A crutch user leans on this handle at every step, with up to 1,335 N, often with wet hands and for hours.

What it fits, measured along the arm from a datum 0.8 mm off the main tube's face:

- a square arm, 32 mm with 6 mm corner radii, which ends 118 mm out;
- the main tube, 36 mm in diameter and bent 15.5° on a 280 mm radius; the arm stands 11° along the bend, on its inner side and turned 35° out of its plane, and rises 28° from square to the tube;
- a barbed fastener pushed up into the arm 76 mm out, with a 5.8 mm shank for a 6 mm hole and a 9.5 mm head, 1.5 mm thick, which clamps 2 mm of the grip against the arm.

What it must do:

- give a palm up to 100 mm wide a rounded, yielding hold without hard edges;
- neither turn nor rattle on the arm;
- cover the joint between arm and tube at the sides.

Make 30,000 a year.

Comfort under 1,335 N asks for a thick, yielding wall with a closed surface that wipes clean. Self-skinning foam gives both in one shot, in a mould that parts at the widest line, with a slide for the bore.

The bore is 30.8 mm square on a 32 mm arm, so the stretched foam grips without glue and the flats stop it turning. The outside is a smooth loft of squarish ovals, 41 mm wide where the fingers close, which leaves about 5 mm of foam beside the arm's flats, but only about 2.7 mm over its lower corners. It swells toward the tube and again toward the end, to keep the hand in place. The end is domed, with 14 mm of foam beyond the arm's tip.

Two side tabs reach back past the tube's face and wrap its flanks; they hide the joint and add a second hold against turning. A 10 mm recess underneath takes the fastener's head. With the grip's underside 20 mm below the arm's axis, the recess would be only 2 mm deep and leave the hard head 0.5 mm below the surface, where fingers that press the foam in can still feel it. So the underside lies 22 mm below the axis at the fastener, which makes the recess about 4 mm deep and sinks the head about 2.5 mm. From there it slopes on into the swell at the end, without a lump under the fingers.

CAD program (CadQuery, mm):

```python
"""Grip."""

from math import copysign, cos, radians, sin, tan
import cadquery as cq

MAIN_D, MAIN_BEND, MAIN_R = 36, 15.5, 280
BOW = 15  # the bend is turned outward by this angle, to clear the hip
ARM_AT, ARM_RISE = 11, 28  # angles: along the bend, and up from square
ARM_YAW = 20  # outward
ARM_W = 32
ARM_R = 6
ARM_L = 118
ARM_BACK = 18
WELD_GAP = 0.8
GRIP_PIN_X, GRIP_PIN_Z, GRIP_RECESS = 76, -ARM_W / 2 - 2, 10
GRIP_PIN_HOLE = 6
GRIP_TIGHT = 1.2  # the foam is stretched over the arm
GRIP_FROM, GRIP_STEP, GRIP_END, GRIP_DOME, GRIP_EDGE = -21, 12, 132, 55, 8
GRIP_ROWS = [  # at even steps: height above and below the arm's axis, and the half width; 22 below sinks the fastener's head
    (21, 14, 22), (32, 23.5, 23), (37, 25, 22.5), (34.5, 22.5, 22), (25, 21, 21), (22, 20.5, 20.5), (23.5, 20.5, 20.5),
    (25.5, 21, 20.5), (27, 22, 20.5), (27.5, 23.5, 20.5), (27, 25.5, 21), (25.5, 28, 21), (24, 27, 20.5), (21, 23, 19)]
GRIP_TAB, GRIP_TAB_LEAN = -15, 36  # edge of the side tabs
ARM = (cq.Location((-MAIN_R, 0, -MAIN_R * tan(radians(MAIN_BEND / 2))), (0, 1, 0), -ARM_AT)
       * cq.Location((MAIN_R, 0, 0), (0, 0, 1), 180 + BOW + ARM_YAW)
       * cq.Location((MAIN_D / 2 + WELD_GAP, 0, 0), (0, 1, 0), -ARM_RISE))  # in the main tube


def bent(section, down, up, angle, radius):
    """A length of that section, which comes up the z axis and leans toward +x."""
    lean = radians(angle)
    reach = radius * tan(abs(lean) / 2)  # from the corner to the ends of the arc
    path = (
        cq.Workplane("XZ")
        .moveTo(0, -down)
        .lineTo(0, -reach)
        .tangentArcPoint((reach * sin(lean), reach * cos(lean)), relative=False)
        .lineTo(up * sin(lean), up * cos(lean))
    )
    return cq.Workplane("XY", origin=(0, 0, -down)).placeSketch(section).sweep(path)


def oval(x, a, above, below, fullness):
    """A smooth section: fullness 2 is an ellipse, more is squarer."""
    turns = [(cos(radians(t)), sin(radians(t))) for t in range(-90, 270, 15)]
    unit = [[copysign(round(abs(v), 9) ** (2 / fullness), v) for v in turn] for turn in turns]
    points = [(a * u, (above if v > 0 else below) * v) for u, v in unit]
    return cq.Workplane("YZ", origin=(x, 0, 0)).spline(points, periodic=True, makeWire=True).val()


def grip_room():
    """What the grip leaves free: the main tube, the arm, and all behind the tabs' edge."""
    tube = bent(cq.Sketch().circle((MAIN_D + 0.2) / 2), 90, 90, -MAIN_BEND, MAIN_R)
    arm = (
        cq.Workplane("YZ", origin=(ARM_L, 0, 0))
        .rect(ARM_W - GRIP_TIGHT, ARM_W - GRIP_TIGHT)
        .extrude(-ARM_L - 1.5 * ARM_BACK)
        .edges("|X")
        .fillet(ARM_R - GRIP_TIGHT / 2)
    )
    behind = (
        cq.Workplane("XY")
        .box(80, 60, 200)
        .translate((-40, 0, 0))
        .rotate((0, 0, 0), (0, 1, 0), GRIP_TAB_LEAN)
        .translate((GRIP_TAB, 0, 0))
    )
    return cq.Workplane(obj=tube.val().moved(ARM.inverse)).union(arm).union(behind)


body = cq.Solid.makeLoft(
    [oval(GRIP_FROM + i * GRIP_STEP, half, above, below, 2.6) for i, (above, below, half) in enumerate(GRIP_ROWS)])

# the domed end
dome_x = GRIP_END - GRIP_DOME
dome = (
    cq.Workplane("XZ")
    .moveTo(dome_x - 2 * GRIP_END, 0)
    .lineTo(dome_x - 2 * GRIP_END, GRIP_DOME)
    .lineTo(dome_x, GRIP_DOME)
    .threePointArc((dome_x + GRIP_DOME * cos(radians(45)), GRIP_DOME * sin(radians(45))), (GRIP_END, 0))
    .close()
    .revolve(360, (0, 0, 0), (1, 0, 0))
)

pin = cq.Workplane("XY", origin=(GRIP_PIN_X, 0, GRIP_PIN_Z))

grip = (
    cq.Workplane(obj=body)
    .intersect(dome)
    .faces("%SPHERE")
    .edges("%BSPLINE")
    .fillet(GRIP_EDGE)
    .cut(grip_room())
    .cut(pin.circle(GRIP_RECESS / 2).extrude(-10))
    .cut(pin.circle(GRIP_PIN_HOLE / 2).extrude(5, both=True))
)

result = grip
```
